- Job: keep rain and spray out of a two-shell plastic battery case that can be opened again.
- Lower shell: groove 1.6 mm wide, 3.6 mm deep from the rim face.
- Upper shell: tongue 1.2 mm wide that enters the groove by 1.2 mm when the rim faces meet.
- Groove's centre line, mirrored about the x axis, with corners at (139.8,3), (148.2,11.4), (148.2,88), (137.5,88), (137.5,98.7), (11.4,98.7), (3,90.3), (−3,90.3), (−11.4,98.7), (−125.7,98.7), (−139.2,94.5), (−139.2,52.7), (−157.7,52.7) mm. Bend radius 3.2 mm, but 5.5 at (137.5,88) and 18 at (−125.7,98.7).
- Seven M3 screws close the case. At one end two of them are 171 mm apart, and there the plastic rims may stand 0.4 mm open.
- It is laid in by hand, and must not twist while the upper shell is lowered.
- 30,000 a year.

Closed, the groove leaves a room 1.6 mm wide and 2.4 mm high. A round cord that fits the width would not even touch the tongue, so the section is an oval, 1.2 mm wide and 3.4 mm tall. It is squeezed by 1.0 mm, or 29 %. Where the rims stand 0.4 mm open, 18 % is left.

Being taller than the groove is wide, it can't roll over. Its area of 3.2 mm² fills 83 % of the closed room, so the rubber has space to bulge.

The long gap between two screws asks for a soft material, because a stiff seal would push the rims further apart. Silicone of 20 Shore A does this.

The ring is compression moulded in one piece to the groove's path, so there is no joint to leak and the tight bends don't have to be forced. The mould parts at mid-height, which keeps flash off the top and bottom, where it seals.

CAD program (build123d, mm):

```python
"""Seal. z = 0 is its mid-height, 1.9 mm below the lower shell's rim face when it lies uncompressed on the groove's floor."""

from build123d import *

END, SIDE, NOSE, SHOULDER, STEP = 150, 100.5, -159.5, -141, -126
RIM_W = 3.6
BAY = 54.5
EAR_REACH = 8.4
EAR_TIP = 3
EAR_FOOT, SEAL_X, SEAL_Y = EAR_TIP + EAR_REACH, END - RIM_W / 2, SIDE - RIM_W / 2
CORNER_X, CORNER_Y, CORNER_R, SEAL_R = 143, 93.5, 5.5, 3.2
SEAL_LINE = [(SEAL_X - EAR_REACH, EAR_TIP, SEAL_R), (SEAL_X, EAR_FOOT, SEAL_R), (SEAL_X, CORNER_Y - CORNER_R, SEAL_R),
             (CORNER_X - CORNER_R, CORNER_Y - CORNER_R, CORNER_R), (CORNER_X - CORNER_R, SEAL_Y, SEAL_R),
             (EAR_FOOT, SEAL_Y, SEAL_R), (EAR_TIP, SEAL_Y - EAR_REACH, SEAL_R), (-EAR_TIP, SEAL_Y - EAR_REACH, SEAL_R),
             (-EAR_FOOT, SEAL_Y, SEAL_R), (STEP + 0.3, SEAL_Y, 18), (SHOULDER + RIM_W / 2, 94.5, SEAL_R),
             (SHOULDER + RIM_W / 2, BAY - RIM_W / 2, SEAL_R), (NOSE + RIM_W / 2, BAY - RIM_W / 2, SEAL_R)]
CORD_W, CORD_H = 1.2, 3.4  # oval seal, too tall to roll over in its groove


def outline(corners):
    with BuildSketch() as plan:
        Polygon(*[corner[:2] for corner in corners], align=None)
        for x, y, radius in corners:
            if radius:
                fillet(plan.vertices().sort_by_distance((x, y, 0))[0], radius)
    return plan.sketch


def symmetric(half):
    return outline(half + [(x, -y, radius) for x, y, radius in reversed(half)])


path = symmetric(SEAL_LINE).wire()
with BuildPart() as seal:
    with BuildSketch(Plane(path @ 0, x_dir=(0, 0, 1), z_dir=path % 0)):
        Ellipse(CORD_H / 2, CORD_W / 2)
    sweep(path=path)

result = seal.part
```
